This is the floor of a robot's base box: it joins the arm's pedestal to the carriage below. Zero is the middle of the box.

- Pedestal, on top at x 56: 118 mm across, with a 92 mm spigot 3 mm long, six M6 threads on a 105 mm circle and a 6 mm pin hole at x 108.5.
- Carriage plate, below: M6 clearance holes at x -35 and 131, y ±72, and pin holes at (-18, -72) and (114, 72).
- Sheet cover around it: 362 x 177 mm inside, with M4 screws through its long sides at x ±142, 6 mm up.
- A 19 mm cable bundle is clipped on top at x -60. It must pass below the plate, spread 36 mm wide, and rise at x 56. The carriage plate has a well for it, 38 mm wide and 8 mm deep, from x -15 to 72.
- A circuit board stands on four M3 posts at x -162 and -54, y 23 and 69.

A crash puts 265 N m on the pedestal, in any direction. Yearly need: 40.

Everything in the base is located from this piece, so I mill it from 6061 plate and tap the edges in a jig. It is 361 x 176.9 mm. That leaves 0.5 mm at each end of the cover, but only 0.05 mm at each long side, which is less than bending and paint vary. The long sides are free at the corners, so they spring over the plate, and their screws draw them flat.

The thickness is 12 mm. That gives the carriage screws two diameters of M6 thread, and puts the cover's edge threads at mid-height. The pedestal's screws come from below, with heads sunk 6.5 mm so that the underside stays flat. In a 265 N m crash the hardest-pulled one sees 2 x 265 / (6 x 0.0525) = 1.7 kN, which an M6 carries easily.

A 92 mm hole centres the pedestal. A 38 mm wide channel runs into it from x -45, so the spread cables can dip under the pedestal's rim and rise in its middle. These cables have no jackets and move as the arm turns, so a sharp edge would chafe them through. The channel's upper edge is therefore rounded to 1 mm, and the lower one deburred. Three pressed 6 mm dowels fix the angles, one up into the pedestal and two down into the carriage.

CAD program (CadQuery, mm):

```python
"""Base plate. Its underside is at z = 0; x and y start from the middle of the box."""

import math
import cadquery as cq

PRESS = 0.02
PITCH = {2.5: 0.45, 3: 0.5, 4: 0.7, 5: 0.8, 6: 1, 12: 1}
CLEAR = {2.5: 2.9, 3: 3.4, 4: 4.5, 5: 5.5, 6: 6.6, 8: 9}
COUNTERBORE = {3: 6, 4: 8, 5: 9.5, 6: 11}
BOX_L = 365
BOX_W = 180
SHEET = 1.5
BOX_SCREW_X = 142
BASE_T = 12
BASE_SCREWS = [(x, y) for x in (-35, 131) for y in (-72, 72)]
J1_X = 56
PEDESTAL_PCD = 105
PEDESTAL_SPIGOT = 92
BASE_DOWEL = (6, 14)
BASE_DOWELS = [(-18, -72), (114, 72)]
CHANNEL_W = 38
CHANNEL_X = -45
CHANNEL_R = 12
CHANNEL_EDGE = 1  # bare cables move over the channel's upper edge; the lower one is only deburred
BASE_CLIP_X = -60
JUNCTION_AT, JUNCTION = (-108, 46), (116, 54)
THICK_LOOM = 19
CLIP_T = 1.5
CLIP_TAB = 6


def tapped(size, engaged):
    """Blind threads for screws that go in so far."""
    thread = math.ceil(2 * (engaged + 1.5 * PITCH[size])) / 2
    return size - PITCH[size], size, thread, thread + 2 * PITCH[size]


def clip_eye(loom):
    """The middle of a clip's eye, from its screw."""
    return loom / 2 + CLIP_T + CLIP_TAB, loom / 2 + CLIP_T


PEDESTAL_DOWEL = (J1_X + PEDESTAL_PCD / 2, 0)
BOX_SCREWS = [(-BOX_SCREW_X, 0), (BOX_SCREW_X, 0)]

spigot = cq.Workplane("XY").center(J1_X, 0).circle(PEDESTAL_SPIGOT / 2).extrude(BASE_T)
channel = (
    cq.Workplane("XY")
    .box(J1_X - CHANNEL_X, CHANNEL_W, BASE_T, centered=(False, True, False))
    .edges("|Z and <X")
    .fillet(CHANNEL_R)
    .translate((CHANNEL_X, 0, 0))
)

plate = (
    cq.Workplane("XY")
    .box(BOX_L - 2 * SHEET - 1, BOX_W - 2 * SHEET - 0.1, BASE_T, centered=(True, True, False))
    .edges("|Z")
    .fillet(3)
    .cut(spigot.union(channel))
)
plate = (
    plate.faces(">Z")
    .edges(
        cq.selectors.BoxSelector(
            (CHANNEL_X - 1, -CHANNEL_W / 2 - 1, BASE_T - 1),
            (J1_X, CHANNEL_W / 2 + 1, BASE_T + 1),
        )
    )
    .fillet(CHANNEL_EDGE)
)

# pedestal screws, from below
plate = (
    plate.faces("<Z")
    .workplane(origin=(J1_X, 0, 0))
    .polarArray(PEDESTAL_PCD / 2, 30, 360, 6)
    .cboreHole(CLEAR[6], COUNTERBORE[6], 6.5)
)

# box screws; their depth counts from the inside of the sheet
for side in (">Y", "<Y"):
    plate = (
        plate.faces(side)
        .workplane(offset=0.1 / 2, origin=(0, 0, BASE_T / 2))
        .pushPoints(BOX_SCREWS)
        .cboreHole(*tapped(4, 6.5))
    )

# holes from the top
top = cq.Vector(0, 0, BASE_T)
plate = plate.faces(">Z").workplane(origin=top).pushPoints(BASE_SCREWS).hole(6)
plate = (
    plate.faces(">Z")
    .workplane(origin=top)
    .pushPoints([(BASE_CLIP_X, -clip_eye(THICK_LOOM)[0])])
    .hole(4)
)
plate = (
    plate.faces(">Z")
    .workplane(origin=top)
    .pushPoints([*BASE_DOWELS, PEDESTAL_DOWEL])
    .hole(BASE_DOWEL[0] - PRESS)
)
plate = (
    plate.faces(">Z")
    .workplane(origin=top)
    .center(*JUNCTION_AT)
    .rect(JUNCTION[0] - 8, JUNCTION[1] - 8, forConstruction=True)
    .vertices()
    .cboreHole(*tapped(3, 6))
)

result = plate
```
